Background: the lid of a small case turns on two visible hinges. This link joins the lid's bracket to the torque insert that holds the lid at any angle, and it also ends the travel.

Datum: hinge axis (along x), lid shut, y rearward, z up, mm.
- Torque insert: knurled barrel, 3 diameter, to be pressed in on the axis; 0.05 N m.
- Fixed leaf: 10.6 between its eyes; its bridge ends in a face at y 0, from z −2.6 down to −4.4. The lid must stop against it at 110°.
- Lid bracket: slot 10.6 wide, back plate at y −4.3 above z 5.6, lid wall at y −2.5 below that, ending at z 2.6, so the knuckle must pass under it; cross pin of 2 diameter at y −6.05, z 9.2.
- Worst load: 0.82 N m against the stop.
- Bright, scratch-resistant look.
- 100,000 a year.

The barrel needs a lasting press fit in a small knuckle. With a radius of 2.4 mm, the wall round the 3 mm hole is only 0.7 to 0.9 mm; plastic that thin would relax and let the knurl slip. Zinc holds it, die-casts to this shape at 100,000 a year and takes chrome.

The link is 10.4 mm wide, for 0.1 mm of play each side. A heel reaches 3.8 mm from the axis, and its face lies 110° ahead of the leaf's bridge, so the stop costs no extra piece. Contact is about 3.2 mm from the axis: 0.82 N m gives some 250 N, which zinc carries easily.

Above the knuckle the link steps forward to clear the bracket's plate and is 3.5 mm thick round the cross pin. It parts across the middle of its width with 2° of draft. Both pin holes are drilled after casting, because they need to be parallel and true to size.

CAD program (build123d, mm):

```python
"""Hinge link."""

from functools import cache
from math import cos, radians, sin
from build123d import *

CAST_DRAFT = 2
LID_RANGE = 110
LINK_W = 10.4
LINK_FACES = (-7.8, -2.5)  # front and back, from the hinge axis
LINK_REBATE = (-4.3, 4.4)  # it clears the bracket's plate
LINK_H = 11.3
KNUCKLE_R = 2.4
HEEL_R = 3.8
HINGE_BARREL = (3, 3.3)  # a torque insert: its knurled barrel, and the head that runs in the leaf
CROSS_PIN = (2, 14)  # ISO 8742
CROSS_PIN_AT = (-6.05, 9.2)


def polar(centre, radius, angle):
    return Vector(centre) + Vector(cos(radians(angle)), sin(radians(angle))) * radius


def hinge_link_casting():
    front, back = LINK_FACES
    rebate, step = LINK_REBATE
    heel = polar((0, 0), HEEL_R, LID_RANGE - 90)
    with BuildPart() as link:
        with BuildSketch(Plane.YZ) as side:
            Polygon((0, 0), (heel.X, heel.Y), (heel.X - 0.6, KNUCKLE_R), (back, KNUCKLE_R), (back, step), (rebate, step + 1), (rebate, LINK_H), (front, LINK_H), (front, 7), (-3.4, -1.6), (0, -1.6), align=None)
            fillet([v for v in side.vertices() if v.X < front + 0.1 and v.Y > LINK_H - 0.1], 1)
            fillet([v for v in side.vertices() if v.X < front + 0.1 and v.Y < 8], 8)
            fillet([v for v in side.vertices() if -4 < v.X < -3 and v.Y < 0], 2)
            fillet([v for v in side.vertices() if abs(v.X - back) < 0.1 and v.Y < step - 1], 0.3)
            Circle(KNUCKLE_R - 0.02)
        extrude(amount=LINK_W / 2, taper=CAST_DRAFT)
        mirror(about=Plane.YZ)
    return link.part


@cache
def make_hinge_link():
    with BuildPart() as link:
        add(hinge_link_casting())
        with Locations(Plane.YZ):
            Cylinder(HINGE_BARREL[0] / 2, 2 * LINK_W, mode=Mode.SUBTRACT)
            with Locations(CROSS_PIN_AT):
                Cylinder(CROSS_PIN[0] / 2, 2 * LINK_W, mode=Mode.SUBTRACT)
    return link.part


result = make_hinge_link()
```
